Two threaded holes in the top of a guide block often stay unused, and dirt falling through them would land on the rail. Design the closure: it goes into a seat 10.5 mm in diameter and 3.5 mm deep, measured from the ground top face, with a mouth chamfered to 11.3 mm and an M10 thread (8.5 mm core) starting at the seat's floor. A machine table is bolted flat on that face, so the closure must stay below it. It carries no load, sees oil mist and -10 to 80 °C, and is pressed in by hand. Yearly need: 100,000.

Pressing in by hand and staying put both ask for something soft, so the plug is TPU.

- Two barbed rings, 10.9 mm across, are squeezed by 0.2 mm a side in the 10.5 mm seat. They widen upward, so they slide in easily and resist coming out. The plain part between them is 10.3 mm.
- The foot is 9.2 mm across and stands on the first turn of the thread, which stops the plug at a set depth. At 3.2 mm high it ends 0.3 mm under the table face.
- It is a cup, open underneath, with a crown 1.2 mm thick. The hollow keeps the walls between 1.2 and 2.2 mm and lets the lower ring give way. The upper ring lies round the solid crown, where only its own soft edge yields.

Injection moulding suits the number. The mould parts at the shoulder above the foot, 1 mm from the open end; parted at the open end itself, the 9.2 mm foot would lock the 10.3 mm body in the cavity. The gate sits under the foot where nobody sees it, and the rings strip out of the cavity, narrow side first.

The part in CadQuery (millimetres):

```python
"""Hole plug. A cup, open underneath; two barbed rings grip the seat, and its foot stands on the first turn of the thread. z = 0 is the underside of the foot, level with the seat's floor, 3.5 mm below the table face."""

import cadquery as cq

FIT = 0.1
SHUT_OFF = 4
PLUG_SEAT = 10.5
PLUG_EDGE = 0.5
PLUG_H, PLUG_WALL, PLUG_FOOT, PLUG_RINGS, RING_H, SQUEEZE = 3.2, 1.2, 9.2, (1, 1.9), 0.7, 0.4

r = PLUG_SEAT / 2 - FIT
plug = cq.Workplane("XY").circle(PLUG_FOOT / 2).extrude(PLUG_H)
plug = plug.union(
    cq.Workplane("XY", origin=(0, 0, PLUG_RINGS[0])).circle(r).extrude(PLUG_H - PLUG_RINGS[0])
)
plug = plug.faces(">Z").edges().fillet(PLUG_EDGE)
for z in PLUG_RINGS:
    plug = plug.union(
        cq.Workplane(obj=cq.Solid.makeCone(r, (PLUG_SEAT + SQUEEZE) / 2, RING_H, pnt=cq.Vector(0, 0, z)))
    )
plug = plug.cut(
    cq.Workplane("XY").circle(PLUG_FOOT / 2 - PLUG_WALL).extrude(PLUG_H - PLUG_WALL, taper=SHUT_OFF)
)

result = plug
```
